A small servo motor in a robot's forearm drives a toothed belt, and this part carries the motor and lets the belt be tensioned. The motor has a 40 mm square flange, a 30 mm pilot 3 high, and four M3 clearance holes on a 46 mm circle; its screws reach 4 mm past the flange. It goes in through a window in the casting, 48 mm along the belt by 46 across, with a bay for its sockets, 22 mm wide, that reaches 33 mm from the middle on one side. Round the window lies a milled seat, 52 by 72 mm, with four M4 threads at ±17.5 along the belt and ±29.5 across. The belt's middle runs 21 mm from the motor's flange and pulls with up to 200 N. Tensioning needs 3 mm of travel along the belt; the pulley's hub starts 7 mm from the flange. 600 robots are built a year, for indoor use.

The motor must pass the window, so the plate bridges it from outside. It is 48 by 70 mm, and bears on the seat beyond the window's two long edges. The seat's 52 mm leaves room for the travel.

Four slots, 4.5 mm wide with 3 mm between end centres, let the plate slide along the belt, and the same M4 screws lock it. Moving the motor by 3 mm takes up 6 mm of belt length.

Mild steel 4 mm thick gives the M3 screws 4 mm of thread; aluminium would strip sooner after repeated motor changes. It also leaves 3 mm to the pulley's hub. The 30.3 mm hole centres the motor's pilot. The outline, hole and slots are laser-cut; only the four M3 threads need drilling and tapping. Zinc plating guards it.

CAD program (build123d, mm):

```python
"""J6 motor plate."""

import math
from typing import NamedTuple
from build123d import *

ELBOW_OFFSET = 170
FOREARM = 655
LEAD_IN = 0.5
PITCH = {3: 0.5, 4: 0.7, 5: 0.8, 6: 1, 8: 1.25, 10: 1.5, 14: 2}
CLEAR = {3: 3.4, 4: 4.5, 5: 5.5, 6: 6.6, 8: 9, 10: 11, 14: 15.5}


class Servo(NamedTuple):
    """An AC servo motor with brake and absolute encoder; flange on z = 0, shaft toward -z, sockets on +y."""
    frame: float
    corner: float
    flange: float
    pilot: float
    pcd: float
    screw: int
    shaft: float
    reach: float
    length: float
    sockets_at: float
    sockets_out: tuple
    leads: bool = False  # flying leads with plugs, in place of the sockets


J4_SERVO = Servo(60, 6, 6, 50, 70, 4, 14, 30, 118, 72, (-1, 0, 0), True)  # 400 W, 1.27 N m
J5_SERVO = Servo(60, 6, 6, 50, 70, 4, 11, 30, 106, 66, (-1, 0, 0))  # 200 W, 0.64 N m
J6_SERVO = Servo(40, 4, 4, 30, 46, 3, 8, 25, 110, 56, (1, 0, 0))  # 150 W, 0.48 N m
TRACK_CORNER = 8.5


class Pulley(NamedTuple):
    """An HTD 3M pulley; the belt's middle is on z = 0 and the hub points to -z. The two of a belt are flanged on opposite sides."""
    teeth: int
    bore: float
    hub: float
    hub_end: float
    flange_side: int
    nose: tuple = ()  # across and long: bears on a bearing's inner ring; the keyway cuts right through it
    screw: int = 4  # set screw on the key; 0 where a screw in the shaft's end holds the pulley

    @property
    def pitch_r(self):
        return self.teeth * BELT_PITCH / math.tau

    @property
    def tip_r(self):
        return round(self.pitch_r - 0.38, 2)


BELT_PITCH = 3
BELT_TEETH = {"J4": 89, "J5": 117, "J6": 145}
PULLEYS = {  # on the motor, driven
    "J4": (Pulley(34, 14, 26, -15, 1), Pulley(48, 35, 46, -23, -1, (37.6, 2))),
    "J5": (Pulley(24, 11, 23, -15, -1), Pulley(32, 10, 0, 0, 1, screw=0)),
    "J6": (Pulley(20, 8, 19, -14, -1), Pulley(21, 8, 14.4, -14, 1, screw=0)),
}
PLATE_T, PLATE_TRAVEL = 4, 3  # slotted motor plates
PLATES = {"J4": ((62, 96, 14), (36, 83)), "J5": ((62, 90, 6), (46, 80)), "J6": ((48, 70, 4), (35, 59))}  # size and corner, screw centres
SPOT = 2
BULKHEAD_X = -38
CASE_FLOOR = 47


def facing_z(z, way=1, x=0, y=0):
    return Plane((x, y, z), x_dir=(1, 0, 0), z_dir=(0, 0, way))


def facing_y(y, way=1, x=0, z=0):
    return Plane((x, y, z), x_dir=(1, 0, 0), z_dir=(0, way, 0))


def facing_x(x, way=1, y=0, z=0):
    return Plane((x, y, z), x_dir=(0, way, 0), z_dir=(way, 0, 0))


def polar(radius, angle):
    return radius * math.cos(math.radians(angle)), radius * math.sin(math.radians(angle))


def turned(plane, angle):
    return Plane(plane.location * Rot(0, 0, angle))


def circle_of(pcd, count, start=0):
    return [polar(pcd / 2, start + k * 360 / count) for k in range(count)]


def corners_of(width, height):
    return [(width / 2, height / 2), (-width / 2, height / 2), (-width / 2, -height / 2), (width / 2, -height / 2)]


def belt_centres(joint):
    small, large = (p.pitch_r for p in PULLEYS[joint])
    spans = BELT_TEETH[joint] * BELT_PITCH - math.pi * (small + large)
    return round((spans + math.sqrt(spans**2 - 8 * (large - small) ** 2)) / 4, 1)


class Holes(NamedTuple):
    """Like holes in one face. kind: through, blind, flat (a counterbore), reamed, tapped or tapped through."""
    plane: Plane
    spots: list
    d: float
    depth: float
    kind: str = "through"
    fine: float = 0

    @property
    def pitch(self):
        return self.fine or PITCH[self.d]

    @property
    def drill(self):
        """Diameter and full depth of the drilled hole."""
        if self.kind == "reamed":
            return self.d - 0.2, self.depth + 1
        if "tapped" in self.kind:
            return round(self.d - self.pitch + 0.01, 1), self.depth + 2.5 * self.pitch * (self.kind == "tapped")
        return self.d, self.depth

    def places(self, rise=0):
        return [self.plane.location * Pos(x, y, rise) for x, y in self.spots]

    def clearance(self, top, depth=None):
        """The holes for these screws in the piece that they hold, in its own frame."""
        return Holes(facing_z(top), self.spots, CLEAR[self.d], depth or top)

    def counterbore(self, d, depth):
        return Holes(self.plane, self.spots, d, depth, "flat")


class Seat(NamedTuple):
    """A stepped bore in one face: (diameter, depth from the face); the diameters in fits have a lead-in and a finish cut."""
    plane: Plane
    steps: list
    fits: tuple = ()


class Recess(NamedTuple):
    """A milled pocket whose floor is the plane."""
    plane: Plane
    width: float
    height: float
    corner: float
    depth: float = SPOT + 1


class Slot(NamedTuple):
    """A milled slot along x, as wide as its cutter, whose floor is the plane."""
    plane: Plane
    start: float
    end: float
    width: float
    depth: float


class Track(NamedTuple):
    """A milled sector of a ring, whose floor is the plane; it reaches half degrees to each side of x."""
    plane: Plane
    inner: float
    outer: float
    half: float
    depth: float


J4_MOTOR = turned(facing_x(BULKHEAD_X, z=ELBOW_OFFSET - belt_centres("J4")), -90)
J5_MOTOR = turned(facing_y(CASE_FLOOR, -1, FOREARM - belt_centres("J5")), 180)
J6_MOTOR = turned(facing_y(-CASE_FLOOR, 1, FOREARM - belt_centres("J6")), 180)
BELT_MOTORS = {"J4": (J4_SERVO, J4_MOTOR), "J5": (J5_SERVO, J5_MOTOR), "J6": (J6_SERVO, J6_MOTOR)}


def servo_taps(servo, plane=Plane.XY):
    return Holes(plane, circle_of(servo.pcd, 4, 45), servo.screw, 2 * servo.screw, "tapped")


def spun(profile, plane=Plane.XY):
    """A profile of (radius, height), revolved about the plane's normal."""
    with BuildPart() as solid:
        with BuildSketch(Plane(plane.origin, x_dir=plane.x_dir, z_dir=-plane.y_dir)):
            Polygon(*profile, align=None)
        revolve(axis=Axis(plane.origin, plane.z_dir))
    return solid.part


def sector(plane, inner, outer, half, corners):
    """A part of a ring, half degrees to each side of x; corners are the radii at its two ends."""
    with BuildSketch() as section:
        with BuildLine():
            for radius in (inner, outer):
                CenterArc((0, 0), radius, -half, 2 * half)
            for angle in (-half, half):
                Line(polar(inner, angle), polar(outer, angle))
        make_face()
        for angle, corner in zip((-half, half), corners):
            fillet([section.vertices().sort_by_distance((*polar(radius, angle), 0))[0] for radius in (inner, outer)], corner)
    return plane.location * section.sketch.face()


def cutters(feature):
    """The metal that a set of holes, a seat, a recess, a slot or a track takes away."""
    if isinstance(feature, Track):
        with BuildPart() as track:
            extrude(sector(*feature[:4], (TRACK_CORNER, TRACK_CORNER)), amount=feature.depth, dir=feature.plane.z_dir)
        return [track.part]
    if isinstance(feature, Slot):
        plane, start, end, width, depth = feature
        with BuildPart() as slot:
            with BuildSketch(plane):
                SlotCenterPoint(((start + end) / 2, 0), (end, 0), width)
            extrude(amount=depth, dir=plane.z_dir)
        return [slot.part]
    if isinstance(feature, Recess):
        with BuildPart() as pocket:
            with BuildSketch(feature.plane):
                RectangleRounded(feature.width, feature.height, feature.corner)
            extrude(amount=feature.depth)
        return [pocket.part]
    if isinstance(feature, Seat):
        profile, top = [(0, 0)], 0
        for d, depth in feature.steps:
            profile += [(d / 2 + LEAD_IN, -top), (d / 2, -top - LEAD_IN)] if d in feature.fits else [(d / 2, -top)]
            profile.append((d / 2, -depth))
            top = depth
        return [spun([*profile, (0, -top)], turned(feature.plane, 37))]
    profile, (drill, bottom) = [(0, 0), (feature.d / 2, 0), (feature.d / 2, -feature.depth)], feature.drill
    if feature.kind in ("tapped", "reamed"):
        profile += [(drill / 2, -feature.depth), (drill / 2, -bottom)]
    point = drill / 2 * math.tan(math.radians(20)) if feature.kind in ("tapped", "reamed", "blind") else 0
    hole = spun([*profile, (0, -bottom - point)])
    return [place * hole for place in feature.places()]


def machine(*features):
    """Cuts the features into the piece that is being built."""
    for feature in features:
        add(cutters(feature), mode=Mode.SUBTRACT)


def plate_threads(joint):
    return servo_taps(BELT_MOTORS[joint][0])._replace(depth=PLATE_T, kind="tapped through")


joint = "J6"

size, screws = PLATES[joint]
with BuildPart() as plate:
    with BuildSketch():
        RectangleRounded(*size)
        Circle(BELT_MOTORS[joint][0].pilot / 2 + 0.15, mode=Mode.SUBTRACT)
        with Locations(*corners_of(*screws)):
            SlotCenterToCenter(PLATE_TRAVEL, CLEAR[4], mode=Mode.SUBTRACT)
    extrude(amount=-PLATE_T)
    machine(plate_threads(joint))

result = plate.part
```
